Design the outer cover of a bench pump, 2,000 a year, which closes the top and both sides, keeps drips off the front controls and must be light, as the whole pump may weigh 5 kg at most. Taking the deck's upper face and the rotor's axis as datum, the cover lies on the deck and carries a pump head 120 x 123 whose M4 screws pass at (±42.5, 0), with a foam sealing ring of 52 to 68 diameter round a 46 mm bearing flange at the centre. Its sides fit over a frame 146 wide and take one M3 screw each at y = 0, 176 below the deck; the bench is 194 below, the rear panel is at y = -72, the front panel at y = 70 with air outlets near its top and a speed knob that stands out to y = 93, and any metal must be earthed through the screws.

Weight points to aluminium: 2 mm 5052 comes to about 0.45 kg, where steel of that thickness would be 1.3 kg. The blank is laser cut, and both bends are formed in one stroke in a U die, with an inner radius of 2 mm.

The sides are 146 mm apart inside, to sit on the frame, and end 12 mm above the bench. The top runs from y = -78 to y = 98. It reaches 28 mm past the front panel as a visor that sheds drips, and the sides slope back from there to y = 72 at the bottom, so hands reach the controls. A visor that ended at y = 92 would stop 1 mm short of the speed knob's face, and drips from its edge would land on the knob; at y = 98 the edge is 5 mm past the knob.

The central hole is 48 mm, 1 mm clear of the bearing flange all round, and leaves a land for the foam ring, which starts at 52 mm. The head's screws pass through 4.5 mm holes. Each side has a single 3.6 mm hole, 6 mm above its lower edge. The lands on deck and frame are masked from paint for the earth path. Outside, a toothed washer under each side screw's head bites through the paint, so that the screw itself carries the earth to its nut in the frame.

The part in CadQuery (millimetres):

```python
"""Cover."""

import cadquery as cq

SIDES = (-1, 1)
CLEAR = {3: 3.4, 4: 4.5, 5: 5.5}  # clearance holes, by thread
WIDTH, TOP, SKIRT, COVER_T = 150, 196, 12, 2
COVER_REAR, VISOR, COVER_FRONT, HEEL = -78, 98, 72, 19  # the visor ends 5 past the speed knob
REAR = -72
INSIDE = WIDTH / 2 - COVER_T
COVER_SCREW_Z = 18
COVER_SCREW_HOLE = 3.6
DECK = TOP - COVER_T
HOUSING_FLANGE = (46, 6)
HEAD_SCREWS = [(x * 42.5, 0) for x in SIDES]


def block(width, top, radius):
    """Block from the skirt's lower edge up to top, its two long upper edges rounded."""
    low = SKIRT - DECK
    return (
        cq.Workplane("XY", origin=(0, 0, low))
        .box(width, 2 * VISOR, top - low, centered=(True, True, False))
        .edges("|Y and >Z")
        .fillet(radius)
    )


def cover_side():
    """Corners (y, z) of the cover's side, below its bend; z = 0 is the underside of the top."""
    low = SKIRT - DECK
    return [(COVER_REAR, -COVER_T), (COVER_REAR, low + HEEL), (REAR, low), (COVER_FRONT, low), (VISOR, -COVER_T)]


# folded sheet, its bends with an inner radius of COVER_T
sheet = block(WIDTH, COVER_T, 2 * COVER_T).cut(block(2 * INSIDE, 0, COVER_T))

side = (
    cq.Workplane("YZ")
    .polyline(cover_side() + [(VISOR, 2 * COVER_T), (COVER_REAR, 2 * COVER_T)])
    .close()
    .extrude(WIDTH, both=True)
)

cover_holes = (
    cq.Workplane("XY")
    .circle(HOUSING_FLANGE[0] / 2 + 1)
    .pushPoints(HEAD_SCREWS)
    .circle(CLEAR[4] / 2)
    .extrude(2 * COVER_T, both=True)
)

screw_holes = (
    cq.Workplane("YZ")
    .center(0, COVER_SCREW_Z - DECK)
    .circle(COVER_SCREW_HOLE / 2)
    .extrude(WIDTH, both=True)
)

result = sheet.intersect(side).cut(cover_holes).cut(screw_holes)
```
